- Keeps a swinging link, or a coupling rod, from sliding off its pivot pin on a rover's lifter.
- The pin's end is the datum. The pin is 12 mm in diameter, with an M4 thread in its end.
- A dry thrust washer, 12.2 mm inside, 28 mm outside and 1 mm thick, surrounds the pin just below its end. The cap must hold it there.
- At six of the pivots the washer lies in a round recess of 30 mm in the link, whose face stands 2.85 mm beyond the pin's end. At the other two the pin's end stands free.
- Each link or rod turns through 186 degrees relative to its pin and cap.
- Side load: up to 50 N, from a 15 kg load on a 20-degree side slope.
- Sand and rain reach it.
- Sixteen a year.

The cap has to overlap the washer yet stay clear of the link that turns round it. At 23 mm in diameter it covers a ring more than 5 mm wide on the washer and leaves 3.5 mm to the wall of the recess.

It is 3.5 mm thick. A countersink for an M4 screw takes the upper part and still leaves over 1 mm of metal under the head, ample for 50 N. The screw ends flush, so at the recessed pivots only 0.65 mm of cap rises above the link. A 1 mm chamfer breaks the outer edge.

Stainless 303 turns freely and needs no coating that sand could wear through. I turn the caps, part them from bar, countersink, tumble and passivate them. One shape serves all the pivots.

The model, in build123d:

```python
"""Pivot cap."""

from build123d import *

CAP_R = 11.5
CAP_T = 3.5
CLEAR = {3: 3.4, 4: 4.5, 5: 5.5, 6: 6.6, 8: 9}
DOWN = (Align.CENTER, Align.CENTER, Align.MAX)


def top(z):
    return Plane.XY.offset(z)


def spots(face, points):
    flip = -1 if face.z_dir.Z < -0.999 else 1
    return Locations(*[face.location * Pos(x, flip * y) for x, y in points])


def drill(face, points, d, depth):
    with spots(face, points):
        Cylinder(d / 2, depth, align=DOWN, mode=Mode.SUBTRACT)


def countersink(face, points, size, depth):
    """For ISO 10642 heads."""
    drill(face, points, CLEAR[size], depth)
    with spots(face, points):
        Cone(size / 2, 1.12 * size, 0.62 * size, align=DOWN, mode=Mode.SUBTRACT)


def turn(profile, mode=Mode.ADD):
    """Revolves (radius, z) points about Z."""
    with BuildSketch(Plane.XZ) as half:
        with BuildLine():
            Polyline(*profile, close=True)
        make_face()
    revolve(half.sketch, Axis.Z, mode=mode)


CAP_OUTSIDE = [(CAP_R, 0), (CAP_R, CAP_T - 1), (CAP_R - 1, CAP_T)]

with BuildPart() as cap:
    turn([(0, 0), *CAP_OUTSIDE, (0, CAP_T)])
    countersink(top(CAP_T), [(0, 0)], 4, CAP_T)

result = cap.part
```
